Needed: the shaft of a servo motor, 3,300 rpm, 8 N m peak both ways.

Stations run backward from its front end:
- Pinion shank, pressed in from the front: land 11.025 mm across, 0 to 10.5; stem 9.6 mm; hard knurl 10.08 mm, 32.5 to 38.5.
- Lip seal for 22 mm, 2.8 to 9.8, in oil.
- Ball bearing 25 × 15 mm wide from 13.5, with a circlip 25 × 1.2 ahead of it.
- Spacer to 59.5, then a brake hub, bore 25.04 mm, to 79.5, with key 8 × 7 × 18 centred at 69.5; both need a stop behind.
- Rotor core, bore 25 mm, 82.5 to 128.7, then a ring to 132.7, both pressed on from behind.
- Ball bearing 15 × 11 mm wide from 152.5.
- Resolver rotor, bore 10 mm, 188.5 to 204.5, clamped by an M4 screw.

Load: 1,300 N sideways, 10.5 mm ahead of the front end, and 440 N along the axis. 3,000 a year.

Everything slides on from one end or the other, so the diameters rise to a single 30 mm collar, from 79.5 to 82.5, which stops the hub on one side and the core on the other. The shaft is turned from 42CrMo4 bar; the seal track is induction hardened against the lip, then plunge ground, since the fine thread that turning leaves would pump oil past the lip in one direction of running; journals and socket are ground.

- The socket is 11 mm wide for 31.5 mm, so the pinion's land is 0.025 mm tight. It then narrows to 10 mm for the knurl. Under the front bearing the stem stays free and cannot swell the journal.
- Both bearing journals are 0.006 mm tight. The core's seat is 25.07 mm, 0.07 mm tight.
- At the circlip groove, 23.9 mm across with an 11 mm bore, bending is 1,300 × 24/1,280 mm³ = 24 MPa.
- A 20 mm waist lets core and ring pass freely and forms the rear bearing's shoulder.
- The tail ends at 204, 0.5 mm short of the resolver rotor's face, so the screw clamps the rotor.

The part in build123d (millimetres):

```python
"""Shaft. z runs backward along its axis, and z = 0 lies 64.5 mm behind its front end: the brief's stations are z + 64.5."""

import math
from build123d import *

LEAD_IN = 0.5
DRILL_POINT = 140
PITCH = {3: 0.5, 4: 0.7}
STACK_FRONT = 18
SEAL_D = 22
FRONT_BEARING, FRONT_BEARING_AT = (25, 52, 15, 33.6), -51  # 6205 with C3 clearance, since both its rings are tight
REAR_BEARING, REAR_BEARING_AT = (15, 35, 11, 21.4), 88  # 6202
BEARING_PRESS = 0.006
CLIP_GROOVE_D = 23.9
CLIP_GROOVE_W = 1.3
KEEPER_AT = FRONT_BEARING_AT + FRONT_BEARING[2]
WAVE_AT = REAR_BEARING_AT + REAR_BEARING[2]
SHAFT_FRONT = -64.5
SHANK_D = 11
KNURL_BORE = 10
KNURL_AT = -32
KNURL_L = 6
BRAKE_AT = KEEPER_AT - 3
BRAKE_L = 28
AIR_GAP = 0.2
ARMATURE_T = 4.8
HUB_L = 20
KEY_W = 8
KEY_H = 7
KEY_L = 18
KEY_IN_SHAFT = 4
BRAKE_FACE = BRAKE_AT + BRAKE_L
ARMATURE_AT = BRAKE_FACE + AIR_GAP
DISC_AT = ARMATURE_AT + ARMATURE_T
HUB_AT = DISC_AT + 1  # clear of the armature as the linings wear
SHEET, SHEETS = 0.35, 132
STACK = SHEET * SHEETS
STACK_BACK = STACK_FRONT + STACK
ROTOR_PRESS = 0.07
RING_T = 4
JOURNAL_FRONT, COLLAR_D, WAIST_D, NECK_D, TAIL_D, TAIL_PLAY = -54.2, 30, 20, 14, 10, 0.02
RESOLVER_ROTOR_AT = 124
RESOLVER_ROTOR_L = 16
TAIL_TAP = 10
SHAFT_END = RESOLVER_ROTOR_AT + RESOLVER_ROTOR_L - 0.5  # short of the rotor's face, so that the screw clamps it
TOP = (Align.CENTER, Align.CENTER, Align.MAX)


def taper(length, angle):
    return length * math.tan(math.radians(angle))


def half_section(points):
    """The half section of a turned shape, from (radius, station) corners."""
    with BuildSketch(Plane.XZ) as section:
        with BuildLine():
            Polyline(*points, close=True)
        make_face()
    return section.sketch


def ring(bore, outside, start, end):
    return half_section([(bore / 2, start), (outside / 2, start), (outside / 2, end), (bore / 2, end)])


def drilled(d, depth):
    """Half section of a blind hole from z = 0 down, with the drill's point."""
    return [(0, 0), (d / 2, 0), (d / 2, -depth), (0, -depth - taper(d / 2, 90 - DRILL_POINT / 2))]


def tap_drill_depth(size, depth):
    return depth + 2.5 * PITCH[size]


def tapped(size, depth):
    """Half section of a tapped blind hole from z = 0 down."""
    return [(0, 0), (size / 2, 0), (size / 2, -depth), ((size - PITCH[size]) / 2, -depth), *drilled(size - PITCH[size], tap_drill_depth(size, depth))[2:]]


def hole_tool(points):
    with BuildPart() as tool:
        revolve(half_section(points), Axis.Z)
    return tool.part


def facing_front(places, station):
    return [Location((*p, station), (180, 0, 0)) for p in places]


JOURNAL_R, COLLAR_AT, RING_END = FRONT_BEARING[0] / 2, HUB_AT + HUB_L, STACK_BACK + RING_T
CORE_SEAT_R, KEY_AT = JOURNAL_R + ROTOR_PRESS / 2, HUB_AT + HUB_L / 2
FRONT_SEAT_R, BACK_SEAT_R, TAIL_SEAT_R = JOURNAL_R + BEARING_PRESS / 2, (REAR_BEARING[0] + BEARING_PRESS) / 2, (TAIL_D - TAIL_PLAY) / 2
SHAFT_NOSE = [(SEAL_D / 2 - 1, SHAFT_FRONT), (SEAL_D / 2, SHAFT_FRONT + 1.5), (SEAL_D / 2, JOURNAL_FRONT), (JOURNAL_R - 0.3, JOURNAL_FRONT), (FRONT_SEAT_R, JOURNAL_FRONT + 0.5), (FRONT_SEAT_R, COLLAR_AT), (COLLAR_D / 2, COLLAR_AT)]
SHAFT_TAIL = [(TAIL_SEAT_R - LEAD_IN, SHAFT_END), (TAIL_SEAT_R, SHAFT_END - LEAD_IN), (TAIL_SEAT_R, RESOLVER_ROTOR_AT), (NECK_D / 2, RESOLVER_ROTOR_AT), (NECK_D / 2, WAVE_AT + 2), (BACK_SEAT_R, WAVE_AT + 1),
              (BACK_SEAT_R, REAR_BEARING_AT), (WAIST_D / 2, REAR_BEARING_AT), (WAIST_D / 2, RING_END + 5), (CORE_SEAT_R, RING_END + 0.5), (CORE_SEAT_R, STACK_FRONT), (COLLAR_D / 2, STACK_FRONT)]
SHANK_END = KNURL_AT + KNURL_L
SOCKET_STEP, SOCKET_DEEP = KNURL_AT - 1 - SHAFT_FRONT, SHANK_END + 2 - SHAFT_FRONT

with BuildPart() as shaft:
    revolve(half_section([(0, SHAFT_FRONT), *SHAFT_NOSE, *SHAFT_TAIL[::-1], (0, SHAFT_END)]), Axis.Z)
    revolve(ring(CLIP_GROOVE_D, COLLAR_D, FRONT_BEARING_AT - CLIP_GROOVE_W, FRONT_BEARING_AT), Axis.Z, mode=Mode.SUBTRACT)
    with Locations(*facing_front([(0, 0)], SHAFT_FRONT)):
        add(hole_tool(drilled(SHANK_D, SOCKET_STEP)), mode=Mode.SUBTRACT)
        add(hole_tool(drilled(KNURL_BORE, SOCKET_DEEP)), mode=Mode.SUBTRACT)
        Cone(SHANK_D / 2 - 0.1, SHANK_D / 2 + LEAD_IN, LEAD_IN + 0.1, align=TOP, mode=Mode.SUBTRACT)
    with Locations((0, 0, SHAFT_END)):
        add(hole_tool(tapped(4, TAIL_TAP)), mode=Mode.SUBTRACT)
        Cone(1.5, 2.5, 1, align=TOP, mode=Mode.SUBTRACT)
    with BuildSketch(Plane((0, JOURNAL_R - KEY_IN_SHAFT, KEY_AT), (0, 0, 1), (0, 1, 0))):
        SlotOverall(KEY_L, KEY_W)
    extrude(amount=KEY_H, mode=Mode.SUBTRACT)

result = shaft.part
```
